- Supports the free end of a pump's lead screw and stops the pusher at the end of its return.
- Datum: deck top, the vertical plane through the screw, and the plate's own middle plane.
- Screw axis 24.5 mm above the deck. Its 5 mm journal runs in a ball bearing 11 mm across and 5 wide, flush with the face towards the pusher. The journal ends level with the bearing's back and must float along its axis.
- Fixed from below by M4 screws that rise 8.8 mm above the deck, 22 and 58 mm each side of the screw, 1 mm from the middle plane towards the pusher.
- The pusher's face is 132 mm wide and reaches 40 mm above the deck.
- Load: under 20 N across the screw, which brings no thrust; up to 220 N if the pusher is driven against the plate.
- Ethanol wipes; 400 a year; the whole pump must stay light.

The pusher, driven against the top edge, tips the plate about its outer foot: 220 × 40 / (4 × 6.5) = 338 N on each M4 screw, which is little. I mill it from 6061, 165 × 40 × 12 mm, and anodise it against ethanol and handling.

The bearing seat is blind, so the outer face stays closed. It is 5 mm deep and 11.02 mm across; the extra 0.02 mm is room for retaining compound, which saves a press fit. A 9 mm relief goes 1 mm deeper, so neither the inner ring nor the end of the floating screw rubs. 

Four M4 threads, 10 mm deep, enter from below. Between thread and nearer face 3 mm is left, which a much thinner plate would not give. The top corners have a 15 mm radius and the outer edges of both faces a 0.5 mm chamfer, for hands that reach over it. Four 8.5 mm holes run through the plate.

The part in build123d (millimetres):

```python
"""End plate."""

from build123d import *

PITCH = {3: 0.5, 4: 0.7, 5: 0.8, 6: 0.75}
CORE = {3: 2.5, 4: 3.3, 5: 4.2}
SPAN, HEIGHT, AXIS_Z, EDGE = 165, 40, 24.5, 0.5
PLATE_T = 12
PLATE_R = 15
PLATE_HOLES, PLATE_HOLE_D = [(y, 21) for y in (-62.5, -24, 24, 62.5)], 8.5
PLATE_SCREWS, MOUNT_DEPTH = [(1, y) for y in (-58, -22, 22, 58)], 10
END_D = 11
END_W = 5
END_RELIEF = (9, 6)
END_SEAT = END_D + 0.02  # room for retaining compound
LEAD_IN = 0.3
UP = (Align.CENTER, Align.CENTER, Align.MIN)
CUT = Mode.SUBTRACT
AGAINST = (0, -90, 0)


def turned(*points):
    """A solid of revolution about z from (radius, z) corners."""
    with BuildPart() as solid:
        with BuildSketch(Plane.XZ):
            Polygon(*points, align=None)
        revolve()
    return solid.part


def drill_depth(d, thread):
    return thread + 3 * PITCH[d]


def tapped(d, thread):
    """The room of a blind tapped hole, from z = 0 upward."""
    end = drill_depth(d, thread)
    return turned((0, 0), (d / 2, 0), (d / 2, thread), (CORE[d] / 2, thread), (CORE[d] / 2, end), (0, end))


def slab(outline, thickness):
    """An outline that stands across the deck, chamfered round both faces."""
    with BuildPart() as piece:
        extrude(Plane.YZ * outline, thickness / 2, both=True)
        chamfer(piece.faces().filter_by(Axis.X).edges(), EDGE)
    return piece.part


def plate_outline():
    with BuildSketch() as outline:
        Rectangle(SPAN, HEIGHT, align=(Align.CENTER, Align.MIN))
        fillet(outline.vertices().group_by(Axis.Y)[-1], PLATE_R)
        with Locations(PLATE_HOLES):
            Circle(PLATE_HOLE_D / 2, mode=CUT)
    return outline.sketch


def seat(d, depth):
    """The room of a bored seat with its lead-in, from z = 0 upward."""
    return turned((0, 0), (d / 2 + LEAD_IN, 0), (d / 2, LEAD_IN), (d / 2, depth), (0, depth))


with BuildPart() as plate:
    add(slab(plate_outline(), PLATE_T))
    with Locations(Location((PLATE_T / 2, 0, AXIS_Z), AGAINST)):
        add(seat(END_SEAT, END_W), mode=CUT)  # for bearing 685
        Cylinder(END_RELIEF[0] / 2, END_RELIEF[1], align=UP, mode=CUT)
    with Locations(PLATE_SCREWS):
        add(tapped(4, MOUNT_DEPTH), mode=CUT)

result = plate.part
```
